In a small drone's obstacle sensor, an infrared emitter and a receiver sit side by side on one board, 1.8 mm between centres, and each needs a clear opening of 1.0 × 1.9 mm. This part stands on the board and keeps the emitter's light from going straight to the receiver. It sits in a bore 4.3 mm in diameter with two flats 3.4 mm apart, parallel to the line through the two diodes. Over the first 1.15 mm above the board one of these flats is cut away, so that the board can slide in with its diodes. In two of the five places in each drone a window closes the bore 3.4 mm above the board, and the middle of the window's back carries a moulding scar 0.8 mm wide and up to 0.5 mm high. The two sensors there are read in turn, each only while the other one's emitter flashes. In the other three the bore is open to the outside 2.9 mm above the board, and the part may stand out by up to 1 mm. It must hold through flight vibration. 150,000 a year.

TPE coloured with carbon black blocks the infrared light, which many black dyes let through, and, being soft, holds by its own squeeze. It is injection moulded, with two blades in the cavity for the tunnels.

The plug is 4.4 mm across with flats 3.5 mm apart, both 0.1 mm more than the bore. The flats stop it turning, so the tunnels stay over their diodes. Two tunnels of 1.0 × 1.9 mm at 1.8 mm spacing leave a 0.8 mm wall between them. A 0.2 mm chamfer at the board end eases it in.

One length, 3.4 mm, serves all five places: it fills the space under a window and stands 0.5 mm proud where there is none. A dimple 1.5 mm wide and 0.55 mm deep clears the window's scar. It is wider than the middle wall, so the last 0.55 mm of that wall is notched and some light can cross there. None goes straight across: even from an emitter 1 mm high, a ray leans at most 1.0 mm in 1.85 mm on its way to the notch, so it moves 0.3 mm sideways in the notch's 0.55 mm and leaves above the 0.8 mm wall. Scattered light does cross. Under a window it does no harm, as that sensor is not read while its own emitter flashes; in the three open places it remains.

The part in CadQuery (millimetres):

```python
"""Baffle."""

from math import radians, sqrt, tan

import cadquery as cq

EYE_GATE = 0.8
SCAR_ROOM = 0.55
EYE_DEPTH = 4.4
EYE_SEAT = 1.0
BAFFLE_D = 4.4
BAFFLE_FLATS = 3.5
IR_SPACING = 1.8
IR_TUNNEL = (1.0, 1.9)
BAFFLE_LENGTH = EYE_DEPTH - EYE_SEAT


def baffle_face(plane):
    """A circle with two flats, which keep the tunnels over their diodes."""
    r, y = BAFFLE_D / 2, BAFFLE_FLATS / 2
    x = sqrt(r**2 - y**2)
    return (
        cq.Workplane(plane)
        .moveTo(-x, -y)
        .lineTo(x, -y)
        .threePointArc((r, 0), (x, y))
        .lineTo(-x, y)
        .threePointArc((-r, 0), (-x, -y))
        .close()
    )


def scar_dimple():
    """The room in the baffle's middle wall for the scar of an eye window's gate."""
    r = (EYE_GATE + 0.7) / 2
    return cq.Workplane(
        obj=cq.Solid.makeCone(
            r,
            r - SCAR_ROOM * tan(radians(10)),
            SCAR_ROOM,
            cq.Vector(0, 0, BAFFLE_LENGTH),
            cq.Vector(0, 0, -1),
        )
    )


def make_baffle():
    """A soft black plug that stands on an infrared board, at z = 0; the wall between its tunnels keeps the emitter's light from the receiver."""
    tunnels = (
        cq.Workplane("XY")
        .rarray(IR_SPACING, 1, 2, 1)
        .rect(*IR_TUNNEL)
        .extrude(BAFFLE_LENGTH)
        .edges("|Z")
        .fillet(0.3)
    )
    return (
        baffle_face("XY")
        .extrude(BAFFLE_LENGTH)
        .faces("<Z")
        .edges()
        .chamfer(0.2)
        .cut(tunnels)
        .cut(scar_dimple())
    )


result = make_baffle()
```
